In a gate valve, 24 pairs of 10 mm balls spread two plates apart to press a seal. Design the plate that takes the reaction. Datum: the plane where the balls of a pair touch, and the centre of their 130 mm circle (first pair at 7.5°).

- A fixed support ring, 150 to 172 mm in diameter, lies 13.5 mm from the datum.
- The balls are caged in a 12 mm carrier centred on the datum. The carrier rises 10.5 mm past the plate during locking; over that stroke the plate must move out 1.9 mm and then rest where no load can drive the balls back.
- A fixed stop meets the plate 85.5 mm above centre.
- Three spring cups, 16 mm in diameter with 19 mm rims 1 mm high, sit at 0 and ±22 mm on the upright centre line.

Each pair carries up to 155 N. Gas must pass freely through the plate. Vacuum, 150 °C bake.

Contact pressure picks the steel: 155 N under a 10 mm ball gives about 1.4 GPa (estimate), which would dent 304. 17-4PH aged to H900 stays elastic to 1.9 GPa.

The plate is a 172 mm disc, 4.5 mm thick. Each track has a radius of 6 mm. It starts as a flat land 1 mm deep, with 3.5 mm of metal beneath, where the locked ball rests without any push along the track. Then it falls by 1.9 mm on an arc, steep at the deep end and flat near the land, where the load peaks. All 24 tracks are ball-milled in one set-up so that they share the load.

A flat at 85.5 mm meets the stop. Two D-shaped windows pass the gas, so no pressure difference acts on this plate. The 40 mm spoke between them holds the cups, whose rims sink flush into 1 mm recesses.

The part in CadQuery (millimetres):

```python
"""Counter plate, as it lies when locked.

z = 0 is the face toward the balls, 9 mm from the datum; z points to the datum and y up.
The levels named _Y count from the valve's mid-plane instead, with the datum at PACK_Y = 6.
"""

import cadquery as cq
from math import cos, radians, sin, sqrt

SEAT_Y = -9.6
SUPPORT_Y = 19.5
PLATE_D = 172
PLATE_FLAT = 85.5
GATE_T = 6.3
COUNTER_T = 4.5
STAND_OFF = 0.3  # gap between the other plate and its seat, so that only the seal touches
GATE_Y, COUNTER_Y = SEAT_Y + STAND_OFF + GATE_T, SUPPORT_Y - COUNTER_T
PACK_Y = (GATE_Y + COUNTER_Y) / 2
BALL_D = 10
BALL_CIRCLE = 130
BALL_PAIRS = 24
RUN_OUT, LAND, RAMP, LIFT, RAMP_R = 1.5, 1, 9.5, 1.9, 6
LAND_DEPTH, OVERRUN = BALL_D - (COUNTER_Y - PACK_Y), LAND + RAMP
POSTS = [(0, -22), (0, 0), (0, 22)]
CUP_D = 16
CUP_RIM = (19, 1)
VENT_D, SPOKE_W, WINDOW_R = 92, 40, 6


def polar(r, angle):
    return r * cos(radians(angle)), r * sin(radians(angle))


def ring_of(d, count):
    """Evenly spaced places that straddle the centre lines."""
    return [polar(d / 2, 360 * (i + 0.5) / count) for i in range(count)]


BALLS = ring_of(BALL_CIRCLE, BALL_PAIRS)


def ramp_groove():
    """One ball track in a face at z = 0: a flat land, then an arc that falls to the deep end."""
    level = RAMP_R - LAND_DEPTH
    path = (
        cq.Workplane("YZ")
        .moveTo(RUN_OUT, level)
        .lineTo(-LAND, level)
        .tangentArcPoint((-OVERRUN, level - LIFT), relative=False)
        .wire()
    )
    way = path.val()
    ends = [
        cq.Plane(way.positionAt(t), (1, 0, 0), way.tangentAt(t) * (2 * t - 1))
        for t in (0, 1)
    ]
    groove = cq.Workplane(ends[0]).circle(RAMP_R).sweep(path)
    for end in ends:
        groove = groove.union(cq.Workplane(end).sphere(RAMP_R, angle1=0))
    return groove


def vents(thickness):
    """Two D-shaped windows, either side of an upright spoke."""
    x = SPOKE_W / 2
    y = sqrt((VENT_D / 2) ** 2 - x**2)
    window = (
        cq.Workplane("XY")
        .moveTo(x, -y)
        .threePointArc((VENT_D / 2, 0), (x, y))
        .close()
        .extrude(-thickness)
        .edges("|Z")
        .fillet(WINDOW_R)
    )
    return window.mirror("YZ", union=True)


def ramp_plate(thickness):
    """A disc with the ball tracks, and the flat that lands on the end stop."""
    beyond_flat = cq.Workplane("XY", origin=(0, PLATE_FLAT, 0)).box(
        PLATE_D, PLATE_D, 4 * thickness, centered=(True, False, True)
    )
    groove = ramp_groove().val()
    return (
        cq.Workplane("XY")
        .circle(PLATE_D / 2)
        .extrude(-thickness)
        .cut(beyond_flat)
        .pushPoints(BALLS)
        .cutEach(lambda loc: groove.moved(loc))
    )


result = (
    ramp_plate(COUNTER_T)
    .cut(vents(COUNTER_T))
    .faces("<Z")
    .workplane(origin=(0, 0, -COUNTER_T))
    .pushPoints(POSTS)
    .cboreHole(CUP_D, CUP_RIM[0] + 1, CUP_RIM[1])
)
```
